Needed: a tie between a slender post and the sheet-metal cabinet beside it, 300 a year. The post is a 30 mm square stainless tube with 4 mm outer corners, and it steadies the top of a meat spit. Its rear face lies in one plane with the cabinet's rear wall, and a gap of 10 mm separates the two. The cabinet offers two M5 threads, one 22 mm above the other, 35 mm from the post's near side. Cutting pushes the post with up to 50 N at this height, in a greasy kitchen. The cabinet must come off for service, while the post stays.

Both faces lie in one plane, so a flat strap bridges them without a bend. It is laser cut from 4 mm stainless 304, 71 × 44 mm, welded to the post and screwed to the cabinet, which can then be taken off.

A push of 50 N on the post's middle, 50 mm from the screws, makes 2.5 N m. Beside the screw holes 26 × 4 mm of metal remains, which sees 36 MPa, and the strap stays stiff enough to steady the post. It laps the post by 24 mm and stops 6 mm short of the far side, so the weld there lies on the flat and not on the tube's rounded corner. The post is welded 650 mm further down, and can easily stand 2 mm off at this height. Plain 5.5 mm holes would give the M5 screws only a quarter of a millimetre each way, and could miss the cabinet's threads. The two holes are therefore 9 mm, which gives 2 mm each way, with 15 mm washers under the heads. The washers take up 1.2 mm, so the screws are M5 × 10. The corners are rounded to 5 mm.

CAD program (CadQuery, mm):

```python
"""Post strap. x is to the right, y to the rear, z up; the origin lies on the counter under the spit, not on the post."""

import cadquery as cq

REAR = 397
POST = 30
POST_X = -225
STRAP_X, STRAP_Z, STRAP_T = -275, 918, 4  # ties the post to the cabinet
STRAP_HOLE = 9  # gives an M5 screw 2 each way, as the post may stand off; a washer of 15 goes under its head

left, right = STRAP_X - 12, POST_X + POST / 2 - 6

strap = (
    cq.Workplane("XZ", origin=((left + right) / 2, REAR, STRAP_Z))
    .rect(right - left, 44)
    .extrude(-STRAP_T)
    .edges("|Y")
    .fillet(5)
    .copyWorkplane(cq.Workplane("XZ", origin=(STRAP_X, REAR, STRAP_Z)))
    .pushPoints([(0, -22 / 2), (0, 22 / 2)])
    .hole(STRAP_HOLE)
)

result = strap
```
